If the base axis of our robot overruns, a block under the turning part must strike a fixed post. Design that block.

Datum: a point on the turning part's flat underside, 143 mm from the axis. A hardened 16 mm dowel stands 16 mm out of it, and M10 threads lie 29 mm to each side along the direction of travel. The seat is 96 mm long that way. Radially there is room from 13 mm inward to 17 mm outward, and 50 mm downward.

The post stands at the same radius, directly opposite when the arm looks ahead. Its buffer is 28 mm in diameter and lies 30 to 46 mm below the seat; the post itself, 16 mm thick there, ends 26 mm below the seat. The arm must turn 170° each way before it touches.

In a crash the post pushes with 70 kN from either side, 38 mm below the seat. The block must survive, since only the post is renewed. Needed: 600 a year.

The travel limits the width. At 170° the post's centre is 143 × sin 10° = 24.8 mm from the block's middle, and the buffer takes 14 of that. At the buffer's top I may have 10.8 mm to each side; I use 9.6.

So the block is a T: a foot 78 mm long and 14 thick for the screws, and a blade 46 mm deep that tapers to 14 mm at its tip. An 8 mm hollow leads one into the other. Near 170° a screw's head stands over the post: foot and head reach 14 + 10 = 24 mm down, which clears the post's top by 2 mm. The whole is 24 mm thick, which leaves 4 mm beside the dowel.

The dowel takes the 70 kN in shear: 70,000 ÷ 201 mm² = 350 MPa. The screws only hold the foot against tipping. Bending is worst near the end of the dowel's hole, about 570 MPa, so mild steel is out. I use 42CrMo4, in the quenched and tempered state.

The outline is milled from flat bar, and the holes are drilled and reamed from the foot. It is then tumbled and blackened.

The model, in OpenSCAD:

```openscad
// Stop dog, drawn upside down: the origin is the datum on the seat, z runs downward from it, and y runs along the travel.

$fn = 96;
eps = 0.01;

CLEARANCE = 11;  // for M10
DRILL_POINT = 140;
REAMER_SHORT = 0.6;  // what a reamer leaves
DOWEL_PLAY = 0.02;   // in the hole that slides onto a dowel

DOG_BOLTS = [[0, 29], [0, -29]];
DOG_GRIP = 14;

// the hardened dowel takes a crash's 70 kN at 350 MPa of shear
DOWEL_D = 16;
DOWEL_LONG = 32;
DOWEL_DRILL = 15.5;

DOG_THICK = 24;
DOG_WIDE = 78;
DOG_ROOT = 23;
DOG_TIP = 14;
DOG_HIGH = 46;

// Circles [y, z, r] that the outline goes round; a negative radius is a hollow.
DOG_FLANK = [
    [DOG_WIDE / 2 - 2, 2, 2],
    [DOG_WIDE / 2 - 2, DOG_GRIP - 2, 2],
    [DOG_ROOT / 2 + 8, DOG_GRIP + 8, -8],
    [DOG_TIP / 2 - 4, DOG_HIGH - 4, 4]
];
DOG_OUTLINE = concat(
    DOG_FLANK,
    [for (i = [len(DOG_FLANK) - 1 : -1 : 0]) [-DOG_FLANK[i][0], DOG_FLANK[i][1], DOG_FLANK[i][2]]]
);

function positive(angle) = (angle % 360 + 360) % 360;

// Direction from a circle's centre to where the straight run to the next circle leaves it.
function tangent(a, b) =
    atan2(b[1] - a[1], b[0] - a[0])
    - acos((a[2] - b[2]) / norm([b[0] - a[0], b[1] - a[1]]));

function arc(c, before, after) =
    let (
        sweep = c[2] > 0 ? positive(after - before) : -positive(before - after),
        steps = ceil($fn * abs(sweep) / 360)
    )
    [for (i = [0 : steps])
        let (angle = before + sweep * i / steps)
        [c[0] + c[2] * cos(angle), c[1] + c[2] * sin(angle)]];

// Straight runs and arcs, anticlockwise round circles.
module outline(circles) {
    n = len(circles);
    runs = [for (i = [0 : n - 1]) tangent(circles[i], circles[(i + 1) % n])];
    polygon([
        for (i = [0 : n - 1])
            for (p = arc(circles[i], runs[(i + n - 1) % n], runs[i])) p
    ]);
}

// A drilled hole going up from the seat, with the drill's point at its end.
module drilled(d, depth) {
    rotate_extrude()
        polygon([
            [0, -eps],
            [d / 2, -eps],
            [d / 2, depth],
            [0, depth + d / 2 / tan(DRILL_POINT / 2)]
        ]);
}

module dowel_hole() {
    depth = DOWEL_LONG / 2 + 1;
    drilled(DOWEL_DRILL, depth);
    translate([0, 0, -2 * eps])
        cylinder(d = DOWEL_D + DOWEL_PLAY, h = depth - REAMER_SHORT + 2 * eps);
}

difference() {
    rotate([90, 0, 90])
        linear_extrude(height = DOG_THICK, center = true)
            outline(DOG_OUTLINE);

    for (p = DOG_BOLTS)
        translate(p)
            drilled(CLEARANCE, DOG_GRIP + 1);

    dowel_hole();
}
```
